- Middle reduction gear in the closed, greased gearbox that lifts a display figure's arm. It turns at about 105 rpm on a fixed 3 mm steel pin.
- Datum: the boss face under the gear. A facing boss stands 13.0 mm above it.
- Driven by a nylon pinion of module 0.5, 14 teeth, profile shift +0.35, 17.5 mm away, which spans -0.75 to 4.75 mm.
- Drives a nylon wheel of module 0.8, 49 teeth, shift -0.35, 25.2 mm away, which spans 5.25 to 12.25 mm and overlaps this gear's larger end.
- Pressure angle 20°.
- Worst load: 0.44 N m, when someone forces the arm and a belt upstream slips.
- Damp air, 0 to 35 °C. 10,000 a year.

The centre distances and mates call for a 56-tooth wheel of module 0.5 and a 14-tooth pinion of module 0.8. I mould both as one piece, so no joint has to carry the torque between them. Acetal suits the nylon mates, since unlike plastics wear less on each other, and it hardly swells in the damp.

The wheel is 4 mm wide and stays 1 mm below the large nylon wheel. The pinion is 8.5 mm long and covers its mate's 7 mm face at both ends. Together they leave 0.25 mm of end play at each boss.

With 14 teeth an unshifted pinion would be undercut, so it is shifted out by 0.35 and the wheel in by as much, which keeps the centre distances.

At 0.44 N m the pinion's teeth carry 440 / 5.6 = 79 N, roughly 35 MPa at the root. The bore starts at 3.1 mm and widens with its draft.

The model, in build123d:

```python
"""Second gear. z = 0 is the outside of the gearbox's floor; the boss face under the gear, the datum, is at z = 14.25."""

import math
from itertools import accumulate
from build123d import *

CORE_DRAFT = 0.55
PIN_D = 3
PIN_PLAY = 0.1
GEAR_PIN_L = 30
SHIFT, BACKLASH = 0.35, 0.25  # of a module
PULLEY_Z = (5, 9.5)
ARM_STAGES = [(0.5, 14, 56, 3), (0.5, 14, 56, 4), (0.8, 14, 49, 7), (1.25, 12, 36, 12)]  # module, pinion, wheel, face width
GEAR_GAP = 1
Z = Vector(0, 0, 1)


def tan(degrees):
    return math.tan(math.radians(degrees))


def polar(radius, degrees):
    return radius * math.cos(math.radians(degrees)), radius * math.sin(math.radians(degrees))


def rod(start, way, d, length):
    return Solid.make_cylinder(d / 2, length, Plane(start, z_dir=way))


def post(start, way, d, length, draft=1):
    """A round boss or core pin, d across at its start, that grows by its draft."""
    return Solid.make_cone(d / 2, d / 2 + length * tan(draft), length, Plane(start, z_dir=way)) if draft else rod(start, way, d, length)


def toothed(module, teeth, z0, z1, phase=0.0, draft=0):
    """Involute teeth of 20 degrees, the first at the angle phase. Pinions are shifted out and wheels in."""
    shift, pitch = SHIFT if teeth < 20 else -SHIFT, module * teeth / 2
    base, root, tip = polar(pitch, 20)[0], pitch + module * (shift - 1.25), pitch + module * (shift + (0.9 if teeth < 20 else 1))
    involute = lambda r: math.degrees(math.tan(a := math.acos(base / r)) - a)
    half = lambda r: math.degrees((math.pi / 2 + 2 * shift * tan(20) - BACKLASH / 2) / teeth) + involute(pitch) - involute(max(r, base))
    low = max(base, root)
    with BuildPart() as gear:
        with BuildSketch(Plane.XY.offset(z0)):
            edges, corners = [], []
            for k in range(teeth):
                at = lambda r, side: polar(r, phase + 360 * k / teeth + side * half(r))
                for side in (-1, 1):
                    edges.append(Edge.make_three_point_arc(*(at(r, side) for r in (low, (low + tip) / 2, tip))))
                    if low > root:
                        edges.append(Edge.make_line(at(root, side), at(low, side)))
                    corners.append(at(root, side))
                edges.append(Edge.make_line(at(tip, -1), at(tip, 1)))
            corners = [*corners[1:], corners[0]]
            add(Face(Wire(edges + [Edge.make_line(a, b) for a, b in zip(corners[::2], corners[1::2])])))
        extrude(amount=z1 - z0, dir=Z, taper=draft)
    return gear.part


def on_pin(*bodies, d=PIN_D, draft=CORE_DRAFT):
    """Wheels moulded as one, with a running fit on a gear pin."""
    with BuildPart() as gear:
        for body in bodies:
            add(body)
        add(post((0, 0, gear.part.bounding_box().min.Z - 1), Z, d + PIN_PLAY, GEAR_PIN_L, draft), mode=Mode.SUBTRACT)
    return gear.part


LEVELS = list(accumulate([PULLEY_Z[1], *(GEAR_GAP + width for *_, width in ARM_STAGES)]))  # top of the pulley, then of each wheel
GEAR_ENDS = list(zip([PULLEY_Z[0], *(z + GEAR_GAP for z in LEVELS[:-1])], [z + GEAR_GAP / 2 for z in (*LEVELS[1:], LEVELS[-1])]))


def stage_pinion(k):
    module, teeth, _, _ = ARM_STAGES[k]
    return toothed(module, teeth, LEVELS[k], GEAR_ENDS[k][1], draft=CORE_DRAFT if k > 1 else 0)


def stage_wheel(k, draft=0):
    module, _, teeth, width = ARM_STAGES[k]
    return toothed(module, teeth, LEVELS[k + 1] - width, LEVELS[k + 1], 180 + 180 / teeth, draft)


result = on_pin(stage_wheel(1), stage_pinion(2))
```
